One per gantry, 400 a year: the piece that hangs a vertical slide on the two carriages of a beam. Zero is midway between the carriages, on their front faces.

The carriages are centred 24.5 above and below zero. Each face is 48 high and 54 wide, with four M4 threads on a 30 mm square. The lower one has four reamed 6.5 mm holes for locating pins, on 28 high × 15 wide; the pins' shanks are 4 mm. Each carriage follows its own rail.

The slide's back is flat, 42 wide, and runs from 98.5 below to 133.5 above. Along its centre line it can take M4 threads through an 8 mm floor, and 6 mm dowels 4.5 deep. A bracket occupies that back from 79.5 above.

The slide weighs 2.5 kg and carries 15 kg, 68 ahead of its back. It must stand upright without adjustment, and as close to the beam as possible.

Every millimetre here pushes the load further forward, so I use a flat plate, 6 mm thick. It is as wide as the slide, 42, and 144 high. Both faces are milled flat and parallel from 6061-T6 bar.

The slide covers the screws to the carriages, so all eight are countersunk M4. The slide's own four screws come from behind. They lie 56 and 66 from the middle, above and below, where their 7 mm heads clear the carriages by 4 mm.

Two 6 mm dowels, 92 apart, set the slide upright. Over that distance an error of 0.02 mm turns it by only 0.2 mrad. Two 4 mm pin holes lie diagonally across the lower carriage. The upper carriage has no pins, because it follows its own rail and a second pair would fight the first. All four holes are reamed in one set-up, which ties the slide's direction to the carriage's.

The model, in CadQuery:

```python
"""Saddle. Ties the beam's two carriages to the slide's back. Y points up, and Z from the carriages to the slide."""

import cadquery as cq

MODULE_W = 42
PRESS = 0.02  # interference of a pressed dowel or pin
CLEAR = {3: 3.4, 4: 4.5, 5: 5.5}
SINK = {3: 6.9, 4: 9.2}
PIN_D = 6
PIN_DEEP = 4.5
REAM_STOCK, REAM_RUN = 0.2, 0.5  # the drill is so much smaller than the reamer, and goes so much deeper
SHANK_D = 4
GUIDE_HOLES = (28, 15)
TOOL_HOLES = 30  # four M4 on a square
RAIL_SPAN = 49
SADDLE_T, SADDLE_L = 6, 144
SADDLE_ROWS = [side * h for side in (-1, 1) for h in (56, 66)]  # the slide's screws, clear of beam and carriages
SADDLE_PIN_ROWS = [-46, 46]  # two pins set the slide upright
CORNER_R = 1.5


def grid(width, height, middle=0.0):
    return [(x * width / 2, middle + y * height / 2) for x, y in ((-1, -1), (1, -1), (1, 1), (-1, 1))]


def reamed(body, points, diameter, depth):
    """Blind holes for dowels, up from the body's underside at z = 0."""
    return (
        body.copyWorkplane(cq.Workplane("XY"))
        .pushPoints(points)
        .circle(diameter / 2)
        .cutBlind(depth)
        .pushPoints(points)
        .circle((round(diameter) - REAM_STOCK) / 2)
        .cutBlind(depth + REAM_RUN)
    )


SADDLE_SUNK = [hole for side in (-1, 1) for hole in grid(TOOL_HOLES, TOOL_HOLES, side * RAIL_SPAN / 2)]
SADDLE_PLAIN = [(0, h) for h in SADDLE_ROWS]
SADDLE_CARRIAGE_PINS = grid(*GUIDE_HOLES[::-1], -RAIL_SPAN / 2)[::2]  # across the lower carriage; the upper one follows its rail
SADDLE_SLIDE_PINS = [(0, h) for h in SADDLE_PIN_ROWS]

saddle = (
    cq.Workplane("XY")
    .rect(MODULE_W, SADDLE_L)
    .extrude(SADDLE_T)
    .edges("|Z")
    .fillet(CORNER_R)
    .faces(">Z")
    .workplane(origin=(0, 0, SADDLE_T))
    .pushPoints(SADDLE_SUNK)
    .cskHole(CLEAR[4], SINK[4], 90)
    .pushPoints(SADDLE_PLAIN)
    .hole(CLEAR[4])
    .pushPoints(SADDLE_SLIDE_PINS)
    .hole(PIN_D - PRESS)
)
saddle = reamed(saddle, SADDLE_CARRIAGE_PINS, SHANK_D - PRESS, PIN_DEEP)

result = saddle
```
